- Axle of the elbow in a wafer robot's arm: fixed in the upper arm, it carries the forearm on two bearings and a pulley that must not turn.
- Heights from the upper arm's underside, on the elbow's axis.
- Upper arm: a 12.05 mm hole from 2 to 12.5. Below it, a groove brings a 1.5 mm steel vacuum pipe, which a 2 mm tube carries on from 12 up, a 2 mm lead and a 1.5 mm earth wire. They rise through the post and twist by 220°.
- Bearings: 12 × 21 × 5, at 13.5 to 18.5 and 29 to 34.
- Pulley: bore 12, from 34 up, radial set screw at 42. It presses the bearings down. A plastic funnel in it begins at 46.
- Load: belt pull of 230 N at 17; up to 2 kg, centred about 170 from the axis.
- 25 a year, in a cleanroom.

The bearings set the outside at 12 mm and the lines need the middle, so the post is a tube with a 7 mm bore. It is turned from stainless 303, which cuts freely and needs no coating on the bearing seats.

Just above the arm the weight bends it with 2 × 9.81 × 0.17 = 3.3 N m and the belt with 230 × 0.0045 = 1 N m. On a section modulus of 150 mm³ that is 4,300 / 150 = 29 MPa, so a 2.5 mm wall is ample.

A collar 14.5 across and 1 thick rests on the arm. It sets the height while the retaining compound cures, and carries the lower bearing's inner ring without touching the outer one.

The post runs from 2 to 45.8 mm: it stays out of the groove below and ends just under the funnel. Both mouths of the bore are rounded to 1.2 mm, because the lines bend at the lower one and twist at the upper. A flat over the top 7 mm takes the pulley's set screw.

The model, in build123d:

```python
"""Elbow post."""

import math
from build123d import *

X, Y, Z = Vector(1, 0, 0), Vector(0, 1, 0), Vector(0, 0, 1)
CUT = Mode.SUBTRACT
FLAT = 0.5  # depth of a flat for a set screw
BELT_WIDTH = 6
PULLEY_WIDTH = BELT_WIDTH + 1
ELBOW_RISE = 34
POST_D = 12
POST_BORE = 7
POST_FOOT = 2
MOUTH_RADIUS = 1.2
FUNNEL = (22, 5)


def pm(half, middle=0):
    """The two places that lie half to each side of the middle."""
    return (middle - half, middle + half)


def rect(us, vs, r=0):
    return [(us[0], vs[0], r), (us[1], vs[0], r), (us[1], vs[1], r), (us[0], vs[1], r)]


def outline(corners):
    """A face from corners (u, v) or (u, v, radius)."""
    spots, runs = [Vector(c[0], c[1]) for c in corners], []
    for k, corner in enumerate(corners):
        p, r = spots[k], corner[2] if len(corner) > 2 else 0
        a, b = (spots[k - 1] - p).normalized(), (spots[(k + 1) % len(spots)] - p).normalized()
        half = math.radians(a.get_angle(b)) / 2
        runs.append([p + a * (r / math.tan(half)), p + (a + b).normalized() * (r / math.sin(half) - r), p + b * (r / math.tan(half))] if r else [p])
    edges = []
    for run, following in zip(runs, runs[1:] + runs[:1]):
        if len(run) == 3:
            edges.append(Edge.make_three_point_arc(*run))
        if (run[-1] - following[0]).length > 1e-6:
            edges.append(Edge.make_line(run[-1], following[0]))
    return Face(Wire(edges))


def prism(axis, sketch, span, mode=Mode.ADD):
    """Extrudes a sketch, an outline or several outlines along an axis. They lie in (y, z) for X, (x, z) for Y and (x, y) for Z."""
    if isinstance(sketch, list):
        faces = [outline(corners) for corners in (sketch if isinstance(sketch[0], list) else [sketch])]
    else:
        faces = sketch.faces()
    place = Pos(axis * min(span)) * (Plane.YZ if axis == X else Plane.XZ if axis == Y else Plane.XY).location
    extrude([place * face for face in faces], amount=abs(span[1] - span[0]), dir=axis, mode=mode)


def block(xs, ys, zs, mode=Mode.ADD):
    prism(Z, rect(xs, ys), zs, mode)


def turned(profile, mode=Mode.ADD):
    """Revolves corners (radius, z) about Z."""
    revolve(Plane.XZ * outline(profile), Axis.Z, mode=mode)


ELBOW_SEAT, WRIST_SEAT = 13.5, 10  # where the lower bearing stands in each link
POST_FLAT = POST_D / 2 - FLAT


def joint_post(bearing_seat, top):
    """A hollow post, bonded into its link with retaining compound as far as the collar."""
    r = POST_D / 2
    collar = [(r, bearing_seat - 1), (7.25, bearing_seat - 1), (7.25, bearing_seat), (r, bearing_seat)]
    mouths = [(POST_BORE / 2, z, MOUTH_RADIUS) for z in (top, POST_FOOT)]
    turned([(r - 0.3, POST_FOOT), (r, POST_FOOT + 0.8), *collar, (r, top - 0.6), (r - 0.6, top), *mouths])


with BuildPart() as post:
    top = ELBOW_RISE + WRIST_SEAT + PULLEY_WIDTH - FUNNEL[1] - 0.2
    joint_post(ELBOW_SEAT, top)
    block((-POST_D, -POST_FLAT), pm(4), (top - PULLEY_WIDTH, top), CUT)

result = post.part
```
